- The fixed nut of a hand-driven lifting screw in a bench leg. The screw turns and climbs; the nut carries the load.
- Screw: Tr16 x 4, right-handed, steel, greased.
- Stands on the top end of an upright steel tube, 25.4 mm outside, bored to 23 mm for 30 mm down. It must neither turn nor sink.
- Two stops on the screw close on the nut: a 22 mm collar from above and a 20 mm disc from below. Their faces are 261 mm apart, and the travel must be 229 mm.
- Just under the collar the screw has 6 mm without thread, and the last turn or so before that isn't fully formed.
- Load: 1,335 N while turning. At the stops: 8 kN and 20 N m.
- Room around it: 38 mm across.
- 5,000 full lifts; 10,000 nuts a year.

The stops fix the length: 261 - 229 = 32 mm. I turn the nut from brass C360, which cuts freely and runs well on a greased steel screw.

The collar must land before the unfinished thread jams, so the top 12 mm is bored out to 17 mm. That leaves 20 mm of thread, five turns of about 88 mm², and 1,335 N presses on it with 3 MPa. The collar still has a ring from 17 to 22 mm to land on.

A 28 mm flange, 5 mm thick, sits on the tube's end and carries the load straight into its wall. Below it, a knurled barrel of 23.1 mm presses into the 23 mm bore and holds the nut against turning. The barrel's last 2 mm taper by 0.5 mm on the radius, so that it starts straight.

The part in CadQuery (millimetres):

```python
"""Lift nut. A shouldered nut; its knurled barrel is pressed into the nut tube.

Drawn upside down: the flange's top face lies at z = 0, and the barrel points up.
"""

import cadquery as cq

SCREW_D = 16
LEAD = 4
RUN_OUT = 6
NUT_L, NUT_FLANGE_D, NUT_FLANGE_T, NUT_LEAD_IN, NUT_BREAK = 32, 28, 5, 2, 0.5
NUT_RELIEF_D, NUT_RELIEF_L = 17, RUN_OUT + 1.5 * LEAD  # clears the end of the screw's thread
NUT_SEAT_D = 23
NUT_D = NUT_SEAT_D + 0.1


def turned(profile):
    """A body of revolution about z, from points (radius, z)."""
    return cq.Workplane("XZ").polyline(profile).close().revolve(360, (0, 0), (0, 1))


barrel, flange = NUT_D / 2, NUT_FLANGE_D / 2
result = (
    turned([(0, NUT_RELIEF_L), (NUT_RELIEF_D / 2, NUT_RELIEF_L), (NUT_RELIEF_D / 2, 0), (flange, 0),
            (flange, NUT_FLANGE_T - NUT_BREAK), (flange - NUT_BREAK, NUT_FLANGE_T), (barrel, NUT_FLANGE_T),
            (barrel, NUT_L - NUT_LEAD_IN), (barrel - NUT_BREAK, NUT_L), (0, NUT_L)])
    .faces(">Z").workplane()
    .hole(SCREW_D)
)
```
